We need the link between a bending and a rolling joint of a robot arm, 800 a year.

Datum: the bending joint's split, with y along its axis into the link and z toward the rolling joint. The rolling joint's split is centred at x −20, y 27.5, z 192.5; its axis is parallel to z.

A joint unit reaches 52 mm into each end. Its rim is 89.88 mm across, with eight M4 threads in the end face (80 mm circle, from 22.5°), eight radial ones from 0°, 47 mm from the split, and a 3 mm dowel at 11.25° from x about its inward axis. Seal parts 92 mm across sit 2 to 9 mm deep. Cables need a 72 mm opening behind each unit.

A removable cover closes the +y side. Its seam lies at y 57 up to z 48, then rises at 32°. Its M3 screws are at x/z −41/42, 27/42 and 0/−41.

Loads are 64 N m of torque and 85 N m of bending. Water jets reach the outside.

A hollow, offset shape at 800 a year suits sand casting in A356 with a core; only the seats, the seam and the holes need machining. Walls are about 4 mm.

The bending joint's screws can be reached under the cover, so that unit bolts to a 5 mm flange. Behind the rolling joint no driver has a straight path. There the bore ends in an 89.80 mm land, 0.08 mm under the rim, and eight countersunk holes take radial screws. Warming by 80 K opens the land by 89.8 × 21.5e-6 × 80 = 0.15 mm, enough to slide on. Torque and bending ask √(178² + 472²) = 504 N at each screw. Screws clamped at 3.3 kN hold 660 N at a friction of 0.2, before the shrink fit helps.

The cover leaves the neck open, so bending crowds into the seam's two kinks. The wall swells by up to 5 mm there, and webs tie the cover's screw bosses to the joint's sleeve.

CAD program (CadQuery, mm):

```python
"""Elbow link."""

import math
import cadquery as cq

SPLIT = 2  # each link ends this far from its split


class SMALL:
    shell = 98
    seat = 90
    depth = 52
    flange = 5
    window = 72
    bolt = 4
    bolt_circle = 80
    sensor = 12


SEAT_PLAY = 0.12  # of a module in its link, H7/e7
SHRINK = 0.08
SHOULDER, SHOULDER_AT, SHOULDER_EDGE = 1, 9, 0.3  # each mouth is counterbored for a housing's collar, or for a seal's case, which is pressed against the shoulder
LEAD_IN = 0.5
SCREWS = 8  # in each ring of screws
BOLT_TURN = 22.5  # the axial bolts stand between the radial screws
RADIAL_SCREW = 4
RADIAL_FROM_END = 5
RADIAL_SINK = 9.8
DOWEL = 3
DOWEL_TURN = 11.25


class ELBOW:
    pitch = SMALL
    roll = SMALL
    tube = SMALL.shell
    end = (-20, 27.5, 192.5)
    neck = (35, 82, 3, 80)
    full = 140
    crown = 85
    dome = 220
    edge = 34
    blend = 35
    kink = 48
    slope = 32
    pins = ((-41, 42), (27, 42), (0, -41))
    lip = (-13, 30.5, 29)
    swell = 5


WALL, CAP_WALL = 4, 2.6
UNDER_SKIN = 1  # of the sleeve round a mouth
HEEL, HEEL_ROUND, HEEL_SLOPE = 8, 3, 30  # the metal behind a pitch mouth's end face: its height over the split, its radius into the sleeve, and its fall toward the neck's wall
SWELL_REACH, WEB_TURN, WEB_ROUND = 36, 28, 3  # from a kink; how far round the sleeve a boss's web runs, and its radius into it
LIP_FROM, LIP_DEPTH, LIP_ROUND = 10, 3, 6  # from the kink, under the seam, and the radius of its ends in a swollen wall
CAP_SCREW = 3
CAP_BOSS = 13
CAP_BOSS_DEPTH = 9
CLEAR = {2.5: 2.9, 3: 3.4, 4: 4.5, 5: 5.5, 8: 9}


def half_section(mouth):
    """A workplane through a mouth's axis, with x pointing outward and y along the axis."""
    return cq.Workplane(cq.Plane(mouth.origin, mouth.xDir, mouth.yDir * -1))


def ease(t):
    t = min(max(t, 0), 1)
    return t * t * (3 - 2 * t)


def blend(a, b, width):
    """The nearer of two surfaces, with a fillet where they meet."""
    return min(a, b) - (max(width - abs(a - b), 0) / width) ** 2.4 * width / 4.8


def lean(link, z):
    return link.end[0] * math.sin(math.pi / 2 * min(z / link.full, 1))


def off_neck(link, x, y, z):
    """How far a point lies outside the neck: an ellipse that grows into the roll end's tube."""
    slim, wide, inner, outer = link.neck
    grown = ease((z - slim) / (link.full - slim))
    a, b, middle = (p + (q - p) * grown for p, q in ((wide / 2, link.tube / 2), ((outer - inner) / 2, link.tube / 2), ((outer + inner) / 2, link.end[1])))
    u, v = (x - lean(link, z)) / a + 1e-9, (y - middle) / b
    size = math.hypot(u, v)
    return (size - 1) * size / math.hypot(u / a, v / b) + max(slim - z, 0) ** 2 / 100


def off_skin(link, x, y, z, least=3):
    """How far a point lies outside the skin: barrel and neck, blended up to the split and closed by the cap's crown."""
    width = blend(link.blend, max(off_neck(link, x, 0, z) + y, 0) + least, 15)
    body = blend(math.hypot(x, z) - link.pitch.shell / 2, off_neck(link, x, y, z), width)
    crown = y - link.crown + (x * x + min(z, 0) ** 2) / (2 * link.dome) - max(z - 30, 0) ** 2 / 400
    return -blend(-body, -crown, link.edge)


def seam(link):
    return link.pitch.depth + link.pitch.flange


def off_room(link, x, y, z):
    """The same for the room inside; the wall thins from the casting's to the cap's."""
    slope = math.radians(link.slope)
    over = blend(y - seam(link), (y - seam(link)) * math.cos(slope) - (z - link.kink) * math.sin(slope), 8)
    return off_skin(link, x, y, z, 3 + 8 * ease(1 - y / 20)) + WALL + (CAP_WALL - WALL) * ease((over + 12) / 22)


def off_swollen_room(link, x, y, z):
    """The neck is open under the cap, so its sideways bending passes into the sleeve at the seam's kinks; the wall swells toward them."""
    return off_room(link, x, y, z) + link.swell * sum(ease(1 - math.dist((x, y, z), (aside, seam(link), link.kink)) / SWELL_REACH) for aside, _ in link.pins[:2])


def elbow_body(link, off=off_skin, rows=80, points=52, within=0.08):
    """The solid through sections that start square to the roll end and fan round the inner corner until they are square to the barrel."""
    corner = 6
    inner = link.pitch.shell / 2 + corner

    def reach(start, way):
        x, y, z = start.toTuple()
        u, v, w = way.normalized().toTuple()
        near, far = 10, 20
        while off(link, x + u * far, y + v * far, z + w * far) < 0:
            near, far = far, far + 10
        while far - near > 0.002:
            half = (near + far) / 2
            near, far = (half, far) if off(link, x + u * half, y + v * half, z + w * half) < 0 else (near, half)
        return cq.Vector(x + u * near, y + v * near, z + w * near)

    sections = []
    for t in (row / rows for row in range(rows + 1)):
        fan = math.pi / 2 * (0.25 * t * t + 0.75 * ease(0.7 * t + 0.3 * t * t) ** 1.5)
        way = cq.Vector(0, math.cos(fan), -math.sin(fan))
        middle = cq.Vector(0, -corner, inner + (link.end[2] + 4 - inner) * max(1 - t / 0.62, 0) ** 2) + way * (inner - 8 * math.cos(fan))
        middle = middle + cq.Vector(lean(link, middle.z) * ease(middle.z / inner), 0, 0)
        near, far = reach(middle, way * -1), reach(middle, way)
        middle = (near + far) * 0.5
        across = reach(middle, cq.Vector(1, 0, 0)) - middle
        ring = [reach(middle, across * math.sin(turn) + (near - middle) * math.cos(turn)) for turn in (2 * math.pi * (k + 0.5) / points for k in range(points))]
        sections.append(ring + ring[:1])
    face = cq.Face.makeSplineApprox(sections, tol=within, minDeg=3, maxDeg=3)
    ends = [cq.Face.makeFromWires(cq.Wire.assembleEdges([edge])) for edge in face.Edges() if (edge.startPoint() - edge.endPoint()).Length < 1e-3]
    return cq.Workplane(obj=cq.Solid.makeSolid(cq.Shell.makeShell([face, *ends])))


def skin(link):
    return elbow_body(link)


def room(link):
    return elbow_body(link, off_swollen_room, 72, 44, 0.25)


def over_seam(link):
    """All that lies on the cap's side of the seam."""
    slope = math.radians(link.slope)
    y, z = seam(link), link.kink
    top = y + 45
    return (
        cq.Workplane("YZ")
        .polyline([(y, -90), (top, -90), (top, z + 45 / math.tan(slope)), (y, z)])
        .close()
        .extrude(90, both=True)
    )


PITCH_MOUTH = cq.Plane((0, 0, 0), (1, 0, 0), (0, 1, 0))


def roll_mouth(link):
    return cq.Plane(link.end, (1, 0, 0), (0, 0, -1))


def seam_slope(link):
    """In the middle of the kink, with x up the seam's slope and z out of it."""
    slope = math.radians(link.slope)
    return cq.Plane((0, seam(link), link.kink), (0, math.sin(slope), math.cos(slope)), (0, math.cos(slope), -math.sin(slope)))


def cap_holes(link, pins, depth):
    return (
        cq.Workplane(PITCH_MOUTH)
        .workplane(offset=seam(link))
        .pushPoints([(x, -z) for x, z in pins])
        .circle(CAP_SCREW / 2)
        .extrude(-depth)
    )


def sleeve(m, mouth, depth):
    """The metal round a mouth, which the room leaves free."""
    return cq.Workplane(mouth).workplane(offset=-20).circle(m.shell / 2 - UNDER_SKIN).extrude(depth + 20)


def heeled_sleeve(link):
    """The pitch mouth's sleeve, which spreads into a heel where the neck's room comes up behind the end face."""
    r = link.pitch.shell / 2 - UNDER_SKIN
    slope = math.radians(HEEL_SLOPE)
    toe = r + HEEL / math.tan(slope)
    tangent = HEEL_ROUND * math.tan((math.pi / 2 - slope) / 2)
    return (
        half_section(PITCH_MOUTH)
        .moveTo(0, -20)
        .lineTo(toe, -20)
        .lineTo(toe, 0)
        .lineTo(r + tangent * math.cos(slope), HEEL - tangent * math.sin(slope))
        .tangentArcPoint((r, HEEL + tangent), relative=False)
        .lineTo(r, seam(link))
        .lineTo(0, seam(link))
        .close()
        .revolve(360, (0, 0), (0, 1))
    )


def collar(m):
    return m.seat + 2 * SHOULDER


def land(m):
    return m.seat - SEAT_PLAY - SHRINK


def seat_section(m, depth, shrunk):
    """What is cut away at a mouth: the end face, the counterbore with its lead-in, the seat or its land, and the window in the flange."""
    past, shoulder, rim = depth + m.flange + 0.5, depth - m.depth + SHOULDER_AT, depth - m.sensor
    floor = ((m.seat, rim), (land(m), rim), (land(m), depth)) if shrunk else ((m.seat, depth),)
    corners = ((0, -20), (m.shell + 3, -20), (m.shell + 3, SPLIT),
               (collar(m) + 2 * LEAD_IN, SPLIT), (collar(m), SPLIT + LEAD_IN), (collar(m), shoulder),
               (m.seat + 2 * SHOULDER_EDGE, shoulder), (m.seat, shoulder + SHOULDER_EDGE),
               *floor, (m.window, depth), (m.window, past), (0, past))
    return [(d / 2, z) for d, z in corners]


def radial_screw(m, mouth):
    """A countersunk hole through the wall, from outside."""
    d, across = CLEAR[RADIAL_SCREW], RADIAL_SINK + 0.4
    top, z = m.shell / 2 + 0.2, m.depth - RADIAL_FROM_END
    sunk, bottom = top - (across - d) / 2, top - (m.shell - m.seat) / 2 - 1
    return (
        half_section(mouth)
        .polyline([(top, z), (top, z + across / 2), (sunk, z + d / 2), (bottom, z + d / 2), (bottom, z)])
        .close()
        .revolve(360, (0, z), (1, z))
    )


def cut_seat(body, m, mouth, depth, bolted):
    body = body.cut(half_section(mouth).polyline(seat_section(m, depth, shrunk=not bolted)).close().revolve(360, (0, 0), (0, 1)))
    flange = cq.Workplane(mouth).workplane(offset=depth + m.flange + 0.5)
    body = body.cut(flange.polarArray(m.bolt_circle / 2, DOWEL_TURN, 360, 1).circle((DOWEL + 0.05) / 2).extrude(-m.flange - 1))
    if bolted:
        return body.cut(flange.polarArray(m.bolt_circle / 2, BOLT_TURN, 360, SCREWS).circle(CLEAR[m.bolt] / 2).extrude(-m.flange - 1))
    screw = radial_screw(m, mouth)
    for k in range(SCREWS):
        body = body.cut(screw.rotate(mouth.origin, mouth.origin + mouth.zDir, 360 * k / SCREWS))
    return body


def cap_bosses(link):
    """The bosses for the cap's two screws in the neck, on the seam. Each runs on as a web, which ties the swollen wall to the sleeve."""
    r = link.pitch.shell / 2 - UNDER_SKIN
    bosses = cq.Workplane(PITCH_MOUTH).workplane(offset=seam(link) - CAP_BOSS_DEPTH).circle(r).extrude(CAP_BOSS_DEPTH)
    for x, z in link.pins[:2]:
        pin = cq.Vector(x, -z, 0)
        turn = math.atan2(-z, x) + math.radians(math.copysign(WEB_TURN, x))
        end = cq.Vector(math.cos(turn), math.sin(turn), 0) * (r - 2)
        middle, web = (pin + end) * 0.5, end - pin
        bosses = bosses.union(
            cq.Workplane(PITCH_MOUTH)
            .workplane(offset=seam(link) - CAP_BOSS_DEPTH)
            .pushPoints([(middle.x, middle.y)])
            .slot2D(web.Length + CAP_BOSS, CAP_BOSS, math.degrees(math.atan2(web.y, web.x)))
            .extrude(CAP_BOSS_DEPTH)
        )
    return (
        bosses.faces(">Y")
        .wires()
        .toPending()
        .offset2D(WEB_ROUND)
        .offset2D(-WEB_ROUND)  # rounds the inside corners
        .extrude(-CAP_BOSS_DEPTH, combine=False)
    )


def hollow(link):
    """The room of a casting, less the metal round its mouths and under the cap's screws."""
    return (
        room(link)
        .cut(heeled_sleeve(link))
        .cut(sleeve(link.roll, roll_mouth(link), link.roll.depth + link.roll.flange))
        .cut(cap_bosses(link))
    )


def lip(link):
    aside, tip, radius = link.lip
    half = math.sqrt(radius ** 2 - (LIP_FROM - tip + radius) ** 2)
    slope = seam_slope(link)
    return (
        cq.Workplane(slope)
        .workplane(offset=1)
        .moveTo(LIP_FROM, aside - half)
        .threePointArc((tip, aside), (LIP_FROM, aside + half))
        .close()
        .extrude(-LIP_DEPTH - 1)
        .edges(cq.selectors.ParallelDirSelector(slope.zDir))
        .fillet(LIP_ROUND)
    )


link = ELBOW

shell = skin(link).cut(over_seam(link)).cut(hollow(link)).cut(lip(link))
shell = cut_seat(shell, link.pitch, PITCH_MOUTH, link.pitch.depth, bolted=True)
shell = cut_seat(shell, link.roll, roll_mouth(link), link.roll.depth, bolted=False)
shell = shell.cut(cap_holes(link, link.pins[:2], CAP_BOSS_DEPTH + 0.2))
shell = shell.cut(cap_holes(link, link.pins[2:], link.pitch.flange + 0.5))

result = shell
```
